At the shoulder, a robot's upper arm is two parallel 2 mm plates with 64 mm between them. They need a rigid tie to the driving shaft. Take the inner plate's outer face as z = 0.

The shaft's 40 mm flange lies behind that plate. It has four M4 threads, 6 mm deep, at ±8 mm along the arm and ±11.5 mm across it. A 17 mm pilot on the flange passes through the plate and stands 2 mm beyond it. The outer plate lies at z = 64 and has four 4.5 mm holes on a 28 mm circle, on the arm's axes.

A cable comes out of the shaft's 13 mm bore and must turn down the arm. A visitor's pull of 100 N at the hand, 650 mm away, acts along the shaft. The drive gives 27 N m. Ten a year.

The pull makes 65 N m. The hub passes it between the two plates and the flange, so that the plates work as a pair in tension and compression instead of bending singly. A solid 40 mm aluminium bar, faced to 64 mm, matches the flange and stays stiff. The most heavily loaded M4 flange screw sees about 1 kN.

Those screws would be very long if their heads lay at the outer end. Instead, 8 mm counterbores run down to a floor 8 mm thick. M4 × 16 screws then pass floor and plate and fill the flange's 6 mm thread.

A 17.2 mm bore centres the hub on the pilot and carries the cable. A 13 mm cross hole at mid-length, on the arm's side only, lets it out. It clears the counterbores by 1 mm each side. The outer end has four M4 threads, 10 mm deep, for the outer plate.

The model, in CadQuery:

```python
"""Arm hub."""

import cadquery as cq

CLEAR = {2.2: 2.6, 2.9: 3.4, 3: 3.4, 4: 4.5, 5: 5.5, 6: 6.6}  # clearance holes, ISO 273
PITCH = {3: 0.5, 4: 0.7, 5: 0.8, 6: 1}
LEAD_IN = 0.5  # chamfer of bores and shaft ends
SHAFT_BORE = 13
HUB_CIRCLE, HUB_PITCH = 28, (16, 23)
HUB_D = 40
HUB_PILOT = 17
ARM_WALL = 2
LINK_T = 2
OUTER_LINK_W = 68
ARM_HUB_BORE, ARM_HUB_FLOOR, ARM_HUB_SINK, ARM_HUB_TAP = HUB_PILOT + 0.2, 8, 8, 10

TAP_RUN_OUT = 3  # a blind hole is drilled this much deeper than it is tapped

BRACE_AT = ARM_WALL + LINK_T
BRACE_W = OUTER_LINK_W - BRACE_AT


def make_arm_hub():
    """Ties both links to the shaft's flange, so that a sideways pull on the hand loads them edgewise."""
    shaft_bore = (
        cq.Workplane("YZ", origin=(0, 0, BRACE_W / 2))
        .circle(SHAFT_BORE / 2)
        .extrude(HUB_D)
    )
    return (
        cq.Workplane("XY")
        .circle(HUB_D / 2)
        .extrude(BRACE_W)
        .edges("%CIRCLE")
        .chamfer(LEAD_IN)
        .faces(">Z")
        .workplane(origin=(0, 0, BRACE_W))
        .hole(ARM_HUB_BORE)
        .faces("<Z")
        .edges(cq.selectors.RadiusNthSelector(0))
        .chamfer(LEAD_IN)
        .faces(">Z")
        .workplane(origin=(0, 0, BRACE_W))
        .rarray(*HUB_PITCH, 2, 2)
        .cboreHole(CLEAR[4], ARM_HUB_SINK, BRACE_W - ARM_HUB_FLOOR)
        # Blind tapped holes
        .polarArray(HUB_CIRCLE / 2, 0, 360, 4)
        .hole(4, ARM_HUB_TAP)
        .polarArray(HUB_CIRCLE / 2, 0, 360, 4)
        .hole(4 - PITCH[4], ARM_HUB_TAP + TAP_RUN_OUT)
        .cut(shaft_bore)
    )


result = make_arm_hub()
```
